Agar dishes must not shift while a robot picks colonies from them. Each dish drops into a pocket in a 10 mm acetal holder, where two flats at 45° form a vee at the front. Design the clip that pushes the dish into the vee from behind.

Datum: the centre of an 87 mm circle that touches both flats, and the holder's top face.
- Dish bases measure 86 to 89 mm; those from 87 mm up must sit without play. They stand 7 mm below the top face and are 15 mm high.
- The pocket's rear wall is 48 mm behind the centre. Solid plate follows to 80 mm, with 25 mm free to either side.
- Picking pins pass 12 mm above the top face.

Dishes are lowered in from above with one hand. The holder is wiped with ethanol. Ten clips go into each machine, so 600 a year.

An 89 mm base reaches 45.9 mm behind the centre and an 87 mm base 43.5 mm, so the spring must follow 2.4 mm and still press at the end. Its nose stands at 43.3 mm when free.

I use 0.3 mm stainless spring strip, 301, which ethanol doesn't corrode. It is laser-cut 7 mm wide and bent; 600 a year don't pay for a press tool. The strip rises from its screw to a crown and comes down into the pocket. This folds two legs of about 13 mm into little room and makes the spring soft. The inner leg's slope also leads the dish in.

I estimate 7 N on the largest base, still to be tested. With a 10.6 mm lever that bends the crown with 6 x 7 x 10.6 / (7 x 0.3²) = 710 MPa, which calls for hard-rolled strip. Bends have 1.2 mm inside radius, four thicknesses, against cracking.

The crown ends 8.7 mm above the holder, 3.3 mm below the pins. One M3 screw holds the flat foot.

The tail below the nose is only 2.2 mm long, for the sake of the largest bases. An 89 mm base leaves 2.1 mm to the rear wall, and the inner leg tilts by nearly 20° as it yields. The tail then needs about 1.7 mm and also stays off the pocket's floor. A tail of 3.8 mm would need about 2.8 mm: it would jam against the wall, and the force would climb far beyond 7 N.

The model, in OpenSCAD:

```openscad
// Dish clip.

$fn = 96;

DISH_D = 87;
CLIP_T = 0.3;
CLIP_W = 7;
CLIP_SCREW = 68;

nose = DISH_D / 2;
eps = 0.01;

function unit(v) = v / norm(v);

function left(a, b) = unit([a.y - b.y, b.x - a.x]);

// The line that runs at a distance to the left of the points.
function beside(points, gap) =
    let (
        last = len(points) - 1,
        n = [for (i = [0 : last - 1]) left(points[i], points[i + 1])]
    )
    [for (i = [0 : last])
        let (a = n[max(i - 1, 0)], b = n[min(i, last - 1)])
        points[i] + (a + b) * gap / (1 + a * b)];

// The arc that rounds corner b between a and c.
function arc(a, b, c, r) =
    let (
        u = unit(a - b),
        v = unit(c - b),
        half = acos(u * v) / 2,
        centre = b + unit(u + v) * r / sin(half),
        start = b + u * r / tan(half) - centre,
        from = atan2(start.y, start.x),
        sweep = sign(cross(b - a, c - b)) * (180 - 2 * half),
        steps = ceil($fn * abs(sweep) / 360)
    )
    [for (k = [0 : steps])
        centre + r * [cos(from + sweep * k / steps), sin(from + sweep * k / steps)]];

// Rounds the inner points of a line, with one radius for left turns and one for right turns.
function rounded(points, r_left, r_right) =
    let (last = len(points) - 1)
    [
        points[0],
        for (i = [1 : last - 1])
            let (a = points[i - 1], b = points[i], c = points[i + 1])
            each arc(a, b, c, cross(b - a, c - b) > 0 ? r_left : r_right),
        points[last]
    ];

// Extrudes bent sheet that lies to the left of the points; r is the inside radius.
module fold(points, t, depth, r) {
    near = rounded(points, r + t, r);
    far = rounded(beside(points, t), r, r + t);
    linear_extrude(depth)
        polygon(concat(near, [for (i = [len(far) - 1 : -1 : 0]) far[i]]));
}

difference() {
    translate([-CLIP_W / 2, 0, 0])
        rotate([90, 0, 90])
            fold([
                [nose + 0.8, -4],  // a short tail, which clears the pocket's wall when the leg tilts
                [nose - 0.1, -2],
                [nose + 7, 9],
                [nose + 17, 0],
                [CLIP_SCREW + 5, 0]
            ], CLIP_T, CLIP_W, 4 * CLIP_T);

    translate([0, CLIP_SCREW, -eps])
        cylinder(d = 3.2, h = CLIP_T + 2 * eps);
}
```
